- Washes a liquid handler's probe. Liquid leaves the tip, rises round the outside and overflows into a drain post behind.
- Probe: 2.3 mm across, comes down on the post's axis. About 90 mm of its end has to be bathed.
- Flow: 100 mL/min, leaving by gravity.
- Datum: the post's axis, on top of the plate that it stands on. The plate is 2.28 thick, with a 5.5 mm hole on the axis and 4 mm of room beneath.
- Overflow: a rubber tube, 8 mm outside, 6 bore, 7 long, 145 up, pointing backward. Its far end rests in the drain post, 11.8 behind the axis. A cable tie round both posts holds them together.
- Room: the drain post's axis is 17.5 behind, its face 8.77; a bottle holder 14 to the right. The arm's foot passes 175 up.
- Water, ethanol, methanol; 5 to 40 °C.
- 400 a year.

PTFE stands all three solvents, and a post is easily made from 17.46 mm (11/16 inch) rod, drilled from both ends. The overflow is cut on the mill. At that diameter the post just fits the 17.5 mm spacing, so the rubber tube has almost no gap to bridge.

- The well is 9 mm wide and 103 deep, which puts 90 mm of liquid below the overflow. Round the probe 59 mm² stays open, so 1,667 mm³/s rises at 28 mm/s.
- A 12 mm funnel leads the tip in.
- The brim is 155 up, 10 above the overflow's centre. Through the tube, squeezed to 5 mm, the flow runs at 85 mm/s and needs only a few millimetres of head.
- The tube sits in a flat-bottomed seat, 7.7 wide and 3 deep. That squeezes it all round, and by about 1 mm in length, which seals it without glue.
- The solid lower part has an M5 thread 24 deep, because PTFE is soft.

The part in FreeCAD (millimetres):

```python
"""Rinse post."""

import FreeCAD as App
import Part
from FreeCAD import Vector

REAR, DOWN, UP = Vector(0, 1, 0), Vector(0, 0, -1), Vector(0, 0, 1)
PITCH = {3: 0.5, 4: 0.7, 5: 0.8, 6: 1, 6.35: 0.907, 12: 1.5}
CORE = {3: 2.5, 4: 3.3, 5: 4.2, 6: 5, 6.35: 5.5, 12: 10.5}
POST_D = 17.46
POST_H = 155
WELL_D = 9
FUNNEL_D = 12
RINSE_DEPTH = 103
POST_THREAD = 24
OVERFLOW_AT = 145
OVERFLOW_SEAT, OVERFLOW_SEAT_L, OVERFLOW_BORE = 7.7, 3, 5.5  # the rubber tube is squeezed between the floors of two seats, and swells into its bore


def drill(shape, way, points, d, depth):
    """Holes into a face that looks along way."""
    for p in points:
        shape = shape.cut(Part.makeCylinder(d / 2, depth, p, way * -1))
    return shape


def thread(shape, way, points, m, depth):
    shape = drill(shape, way, points, m, depth)
    return drill(shape, way, points, CORE[m], depth + 2 * PITCH[m])


depth = RINSE_DEPTH
toward = REAR

post = Part.makeCylinder(POST_D / 2, POST_H)
post = post.makeChamfer(0.8, [e for e in post.Edges if e.BoundBox.ZMin > POST_H - 0.01])

top = Vector(0, 0, POST_H)
post = drill(post, UP, [top], WELL_D, depth)
# 90 degree funnel
post = post.cut(Part.makeCone(FUNNEL_D / 2, 0, FUNNEL_D / 2, top, DOWN))

for d, length in ((OVERFLOW_SEAT, OVERFLOW_SEAT_L), (OVERFLOW_BORE, POST_D / 2)):
    post = drill(post, toward, [toward * (POST_D / 2) + UP * OVERFLOW_AT], d, length)
post = thread(post, DOWN, [Vector(0, 0, 0)], 5, POST_THREAD)

result = post
Part.show(result)
```
